Two wheels squeeze and throw a tennis ball; this plate holds their motors and turns on the tilt axis. Datum: that axis at the plate's inner face, y rearward, z up.
- Motor cups at z ±69: 55.8 mm spigots, four M4 on a 67 mm circle, flanges 76 mm across.
- Tilt pin outside at the datum, held by a countersunk M5 screw from inside. Balls pass 5 mm away, so nothing may stand proud.
- Moulded housing inside: screws of 4.2 mm at (-55, ±51), (68, -35), (102, -2); 3.95 mm pegs at (85, -19), (-55, 64).
- Tilt drive: pressed M5 post at (30, -43). Cable post: M4 at (-22, 0).
- Behind it a funnel begins at y 112.
- Each throw pushes the wheels apart with 350 N, 39.5 mm inside the plate, and back with 270 N.
- 1,500 a year.

The wheels overhang, so each throw bends the plate: 350 N × 42.5 mm to mid-thickness is 15 N m. All of it crosses the tilt axis, where about 124 mm of width is left beside the holes. In 6 mm plate that gives 20 MPa. Beside the cups' seats the plate is narrower, but there the bolted flanges carry part of the load. Aluminium 5052 carries it easily, and steel of the same thickness would weigh nearly three times as much on the tilting head.

Flat plate, cut by laser, is enough. The cups' seats are cut to 56 mm, and the small holes are drilled and tapped in one jig, so pegs, screws and pivot agree with each other. Six millimetres also gives the cups' M4 screws a full thread without nuts.

The M5 countersink is 3 mm deep and takes the whole head of the pin's screw. It also centres the pin.

The outline wraps the cup flanges with 2 mm to spare, runs round the housing's screws, and is hollowed at the front. The rearmost corner ends at y 109, clear of the funnel. The coat is black powder, masked at the seats and in all the small holes: 0.08 mm of it a side would close the pegs' 4.1 mm holes to 3.94 mm, and clog the threads.

The part in FreeCAD (millimetres):

```python
"""Head plate. Carries both motors, and closes the housing on the right.

Drawn flat: x here is the brief's y (rearward), y is its z (up), and z runs outward from the inner face.
"""

import FreeCAD as App
import Part
from FreeCAD import Vector
from math import asin, atan2, cos, degrees, hypot, radians, sin

CLEAR_M4 = 4.5
SUNK_HEAD = 2.24
PIN_SCREW_HOLE, PIN_SCREW_HEAD = 5.1, SUNK_HEAD * 5  # for ISO 10642 M5, which centres the tilt pin
STANDOFF_HOLE = {3: 4.2, 5: 7.1}
LAUNCH_D = 100
LAUNCH_Z = 69
TREAD_HOLLOW = 4
HEAD_T = 6
CUP_FLANGE_D = 76
CUP_HOLE_R = 33.5
CUP_SEAT_D = 56
GUARD_R = LAUNCH_D / 2 + 1.5
THROAT = 72
CHUTE_R = LAUNCH_D / 2 - TREAD_HOLLOW + THROAT
HOUSING_T = 3.4
PEG_HOLE = 4.1
TILT_ROCKER_R = 53
TILT_ROCKER_ANGLE = 35
LEAD_POST_AT = (-22, 0)


def polar(r, angle, centre=(0, 0)):
    return centre[0] + r * cos(radians(angle)), centre[1] + r * sin(radians(angle))


def on_chute(r, angle):
    """A point about the upper wheel, so many degrees behind the gap."""
    return polar(r, angle - 90, (0, LAUNCH_Z))


WHEEL_CENTRES = [(0, LAUNCH_Z), (0, -LAUNCH_Z)]
FRONT_COLUMN = on_chute(GUARD_R + HOUSING_T + 3, -72)
COLUMNS = [(FRONT_COLUMN[0], -FRONT_COLUMN[1]), *[on_chute(CHUTE_R + HOUSING_T + 3, angle) for angle in (33, 55)], FRONT_COLUMN]
PEGS = [on_chute(CHUTE_R + HOUSING_T + 0.5, 44), on_chute(GUARD_R + HOUSING_T + 0.5, -85)]
TILT_ROCKER = polar(TILT_ROCKER_R, TILT_ROCKER_ANGLE - 90)


def outline(*corners):
    """The face inside a band laid anticlockwise round circles (x, y, r); r = 0 is a sharp corner, r < 0 a hollow one."""
    following = corners[1:] + corners[:1]
    runs = []
    for (x0, y0, r0), (x1, y1, r1) in zip(corners, following):
        way = degrees(atan2(y1 - y0, x1 - x0) + asin((r0 - r1) / hypot(x1 - x0, y1 - y0)))
        runs.append((Vector(*polar(r0, way - 90, (x0, y0))), Vector(*polar(r1, way - 90, (x1, y1))), way))
    edges = []
    for (start, end, way), (next_start, _, next_way), (x, y, r) in zip(runs, runs[1:] + runs[:1], following):
        edges.append(Part.LineSegment(start, end).toShape())
        if end.distanceToPoint(next_start) > 1e-6:
            turn = (next_way - way + 180) % 360 - 180
            middle = Vector(*polar(r, way - 90 + turn / 2, (x, y)))
            edges.append(Part.Arc(end, middle, next_start).toShape())
    return Part.Face(Part.Wire(edges))


def holes(d, places):
    """Cylinders for round holes through the plate."""
    return [Part.makeCylinder(d / 2, HEAD_T, Vector(x, y, 0)) for x, y in places]


CUP_HOLES = [polar(CUP_HOLE_R, angle, centre) for centre in WHEEL_CENTRES for angle in range(0, 360, 90)]

seat, sink = CUP_FLANGE_D / 2 + 2, (PIN_SCREW_HEAD - PIN_SCREW_HOLE) / 2
lower, _, rear, upper = [(*column, 7) for column in COLUMNS]
plate = outline((0, -LAUNCH_Z, seat), rear, (72, 62, 14), (0, LAUNCH_Z, seat), (*PEGS[1], 7), upper, (-66, 0, -36), lower)
part = plate.extrude(Vector(0, 0, HEAD_T))

cutters = holes(CUP_SEAT_D, WHEEL_CENTRES) + holes(4, CUP_HOLES)
for d, places in ((PIN_SCREW_HOLE, [(0, 0)]), (CLEAR_M4, COLUMNS), (PEG_HOLE, PEGS), (STANDOFF_HOLE[5], [TILT_ROCKER]), (4, [LEAD_POST_AT])):
    cutters += holes(d, places)
part = part.cut(Part.makeCompound(cutters))
part = part.cut(Part.makeCone(PIN_SCREW_HEAD / 2, PIN_SCREW_HOLE / 2, sink))  # the screw's head stays out of the ball's way

result = part
Part.show(result)
```
